Lamps and cameras of an underwater vehicle meet in one oil-filled box, of which you design the body. The oil stands 0.4 bar over the sea, down to 3,000 m.

Facing it from behind, where it opens: a flat lid closes it on a 3 mm rubber gasket. From the lid hang a terminal block, 162 × 30 mm and 30 mm deep, and a switch, 126 × 50 mm and 24 mm deep, with their wiring. The box stands on a 20 mm brace, through which two M6 screws come up 258 mm apart.

Seven hoses arrive: two from port, one from starboard and four from above. Their connectors have M10 × 1 stems, 7 mm long, and bodies 17 mm across. The oil needs a way in low down, for a coupling with the same thread, and an M4 bleed at the top. Twelve a year.

Oil leaves the walls only 0.04 MPa to carry. A dry box this size would need flat walls about 40 mm thick just to stay below yield. At twelve a year the body is milled from one aluminium plate, so it has no seams to leak.

It measures 272 × 194 × 92 mm. The room inside, 244 × 166 × 86 mm, takes block and switch one above the other. Its 11 mm corners suit a 22 mm cutter at that depth. The closed wall is 6 mm thick and sees about 14 MPa.

The side walls are 14 mm because they are also the gasket's seat and hold the threads. Ten M5 threads for the lid leave 4.5 mm on either side, and neighbours are at most 90 mm apart. The M6 foot threads run up into the side walls, outside the oil. The fill port sits 62 mm below the middle and the bleed at the top centre.

The part in FreeCAD (millimetres):

```python
"""Junction box."""

import FreeCAD as App
import Part
from FreeCAD import Vector

BOX = (272, 194, 92)
BOX_WALL = 14
BOX_FRONT = 6
BOX_CORNER = 11
BOX_SCREWS = [(x, y) for x in (-129, -43, 43, 129) for y in (-90, 90)] + [(-129, 0), (129, 0)]
BOX_PORTS = {1: (68, 40), -1: (-20,)}  # heights in the port and the starboard wall
BOX_TOP_PORTS, BOX_BLEED, BOX_DRAIN = (-105, 105, 60, -60), 0, -62
PITCH = {5: 0.8, 6: 1}
SMALL_PORT = (10, 1)
BLEED = 4  # every oil room has a bleed screw at its top


# A place is a point on a face and the direction into the material.
def drilled(places, d, depth):
    """Holes down from each place, through the wall."""
    return [Part.makeCylinder(d / 2, depth, at, into) for at, into in places]


def tapped(places, size, depth):
    """Blind threads, drilled three pitches deeper."""
    pitch = PITCH[size]
    core, end = size - pitch, depth + 3 * pitch
    tools = []
    for at, into in places:
        thread = Part.makeCylinder(size / 2, depth, at, into)
        drill = Part.makeCylinder(core / 2, end - depth, at + into * depth, into)
        point = Part.makeCone(core / 2, 0, 0.3 * core, at + into * end, into)
        tools.append(thread.fuse([drill, point]))
    return tools


def sideways(side, x, ys, z):
    """Places on a face that looks along +x or -x."""
    return [(Vector(side * x, y, z), Vector(-side, 0, 0)) for y in ys]


def box_ports():
    """On the junction box, whose z runs aft from its front and whose y points down."""
    walls = [p for side, heights in BOX_PORTS.items() for p in sideways(side, BOX[0] / 2, [-h for h in heights], BOX[2] / 2)]
    return walls + [on_box_top(x) for x in BOX_TOP_PORTS]


def on_box_top(x):
    return Vector(x, -BOX[1] / 2, BOX[2] / 2), Vector(0, 1, 0)


def box_drain():
    return sideways(-1, BOX[0] / 2, [-BOX_DRAIN], BOX[2] / 2)[0]


def rounded_box(length, width, height, radius, z=0):
    """A block centred on Z, with rounded upright edges."""
    block = Part.makeBox(length, width, height, Vector(-length / 2, -width / 2, z))
    return block.makeFillet(radius, [e for e in block.Edges if e.BoundBox.ZLength > height / 2])


part = rounded_box(*BOX, 3)
part = part.cut(rounded_box(BOX[0] - 2 * BOX_WALL, BOX[1] - 2 * BOX_WALL, BOX[2] - BOX_FRONT, BOX_CORNER, BOX_FRONT))

holes = tapped([(Vector(x, y, BOX[2]), Vector(0, 0, -1)) for x, y in BOX_SCREWS], 5, 13)
holes += tapped([(Vector(s * (BOX[0] - BOX_WALL) / 2, BOX[1] / 2, BOX[2] / 2), Vector(0, -1, 0)) for s in (-1, 1)], 6, 17)
holes += drilled(box_ports() + [box_drain()], SMALL_PORT[0], BOX_WALL + 2)
holes += drilled([on_box_top(BOX_BLEED)], BLEED, BOX_WALL + 2)

result = part.cut(holes)
Part.show(result)
```
